The backbone of a washing robot's brush head, 300 a year, joins two end arms and carries everything else on its rear face. From the robot's middle plane, in mm, the arms' inner faces are at +550 and -522, each with two M5 screws 20 apart in height; in the same two rows the rear face takes M5 screws for the carrier at ±90, edge sensors at ±186 and the hood at ±500, and the upper row also takes cable clips at ±130 and a junction box at -290 and -214. Bristles sweep to within 17 ahead of the beam's middle, and the hood's back lies 10 behind it. About 40 N of motor and brush hangs on the arm at -522, all of it in spray.

Sixteen screws on one face, in two rows 20 mm apart, suit a slotted profile. Slot nuts take them all, nothing is drilled along the length, and each fitting can be shifted to line up. The standard 20 × 40 section with 6 mm slots has its rows at just that spacing, and at 20 mm deep it stays 7 mm clear of the bristles.

It is stiff enough. The 40 N hangs 432 mm beyond the carrier's screws, and with about 50,000 mm⁴ the end sinks 40 × 432³ / (3 × 69,000 × 50,000) = 0.3 mm, at some 7 MPa.

The bar is sawn to 1,072 mm, the distance between the arms. The two round ports in its section are tapped M5, 14 deep, at both ends, so the arms screw straight on without brackets. It is 6063-T6 and is anodised against the constant wet.

The part in build123d (millimetres):

```python
"""Beam. It runs along z, with z = 0 at the middle of its length, which is +14 from the robot's middle plane; the rear face is x = +10."""

from build123d import *

PITCH = {3: 0.5, 4: 0.7, 5: 0.8, 6: 1, 8: 1.25}
SIDES = (1, -1)  # left, right
HEAD_L = 1100
BEAM_W = 20
BEAM_H = 40
BEAM_TAP = 14
ARM_X = {1: HEAD_L / 2, -1: HEAD_L / 2 - 28}  # the arms' inner faces: the hood reaches on over the chain drive
BEAM_L = ARM_X[1] + ARM_X[-1]


def tap_drill(d, pitch=None):
    return round(d - (pitch or PITCH[d]), 1)


def bore(d, places, plane=Plane.XY):
    with BuildSketch(plane) as holes:
        with Locations(*places):
            Circle(d / 2)
    return holes.sketch


CUT = Mode.SUBTRACT


def beam_section():
    """Outline and inner void of the slotted profile, x across and y up."""
    slot = [(-3.1, 0), (-3.1, 1.8), (-5.5, 1.8), (-5.5, 3.4), (-2.6, 6.3), (2.6, 6.3), (5.5, 3.4), (5.5, 1.8), (3.1, 1.8), (3.1, 0)]
    w, h = BEAM_W / 2, BEAM_H / 2
    half = [(u, d - h) for u, d in slot] + [(w - 1, -h), (w, 1 - h)] + [(w - d, c + u) for c in (-w, w) for u, d in slot] + [(w, h - 1), (w - 1, h)]
    void = [(2.6, -6.3), (6, -2.9), (8.2, -2.9), (8.2, 2.9), (6, 2.9), (2.6, 6.3)]
    return [half + [(-x, -y) for x, y in half], void + [(-x, -y) for x, y in void]]


outside, void = beam_section()
ports = [(0, e * BEAM_W / 2) for e in SIDES]
with BuildPart() as p:
    with BuildSketch():
        Polygon(*outside, align=None)
        Polygon(*void, align=None, mode=CUT)
        with Locations(*ports):
            Circle(tap_drill(5) / 2, mode=CUT)
    extrude(amount=BEAM_L / 2, both=True)
    for s in SIDES:
        extrude(bore(5, ports, Plane.XY.offset(s * BEAM_L / 2)), -s * BEAM_TAP, mode=CUT)

result = p.part
```
